An indoor transport vehicle needs an elastic tread on its aluminium wheel cores. Distances run outward from the core's inner face.

- Core: 164 mm across, 50 wide, edges rounded 2 mm, primed for bonding. Four grooves, 4 wide and 1 deep, begin at 7, 17, 29 and 39.
- Inner face: a 143 mm recess takes the hub's flange and must stay open.
- Outer face: 115 mm bore; eight screws with 8.5 mm heads on a 130 mm circle from 0°; two M5 jacking holes on that circle at −22.5° and 157.5°. All must be reachable.
- The axle stands 90 mm above the floor.
- Load 4.9 kN, pull 1.5 kN at peak, side forces in turns; 1.2 m/s on concrete.
- At most 60 mm wide.
- 600 a year.

An axle height of 90 mm makes the wheel 180 mm across, so the tread is 8 mm thick on the running face. It is TPU, moulded straight onto the primed core, and then turned so that it runs true with the bore.

The peak pull reaches the bond mainly over the contact patch, not all round the core. With a patch taken as 20 mm long, it shears the bond by about 1,500 / (20 × 50) = 1.5 MPa; a sound bond of polyurethane to primed metal holds several times that. Side forces in turns are more likely to peel it, so the tread fills the four grooves and wraps both sides with skins of 3 mm, 56 mm wide in all. The inner skin stops at 145 mm, outside the flange's recess, and the outer one at 116 mm, just outside the bore. Holes of 10 mm let the screw heads through, and holes of 5.5 mm the jacking screws.

The running edges have 3.5 mm radii. Heat and wear under this load have yet to be tested.

The model, in OpenSCAD:

```openscad
// Tread. Z runs outward from the tread's inner face; the core's inner face lies at z = 3.

$fn = 192;

CLEAR_5 = 5.5;
WHEEL_D = 180;
HUB_D = 115;
WHEEL_W = 56;
TREAD_R = 3.5;
WHEEL_PCD = 130;
WHEEL_N = 8;
WHEEL_SINK_D = 10;
JACK_ANGLE = 22.5;
TREAD = 8;
SKIN = 3;
CORE_RECESS_D = 143;
RIM_GROOVES = [7, 17, 29, 39];  // they key the tread
RIM_GROOVE_W = 4;
RIM_GROOVE = 1;
CORE_D = WHEEL_D - 2 * TREAD;
CORE_R = 2;

lip = CORE_RECESS_D + 2;
top = WHEEL_W - SKIN;
eps = 0.01;

// Half section of a round piece with rounded corners.
module section(d, z, height, r) {
    offset(r = r, $fn = 48)
        offset(delta = -r)
            translate([0, z])
                square([d / 2, height]);
}

// Half section of a plain ring or groove.
module band(inner, outer, z, width) {
    translate([inner / 2, z])
        square([(outer - inner) / 2, width]);
}

module tread_section() {
    difference() {
        section(WHEEL_D, 0, WHEEL_W, TREAD_R);
        section(CORE_D, SKIN, top - SKIN, CORE_R);
        band(-2 * eps, lip, -eps, SKIN + 2 * eps);
        band(-2 * eps, HUB_D + 1, -eps, WHEEL_W + 2 * eps);
    }
    for (z = RIM_GROOVES)
        band(CORE_D - 2 * RIM_GROOVE, CORE_D + 2 * eps, SKIN + z, RIM_GROOVE_W);
}

// Holes through the outer skin, evenly spaced on the screw circle.
module skin_holes(d, n, start = 0) {
    for (k = [0 : n - 1])
        rotate([0, 0, start + k * 360 / n])
            translate([WHEEL_PCD / 2, 0, top - eps])
                cylinder(d = d, h = SKIN + 2 * eps, $fn = 96);
}

difference() {
    rotate_extrude()
        tread_section();
    skin_holes(WHEEL_SINK_D, WHEEL_N);
    skin_holes(CLEAR_5, 2, -JACK_ANGLE);
}
```
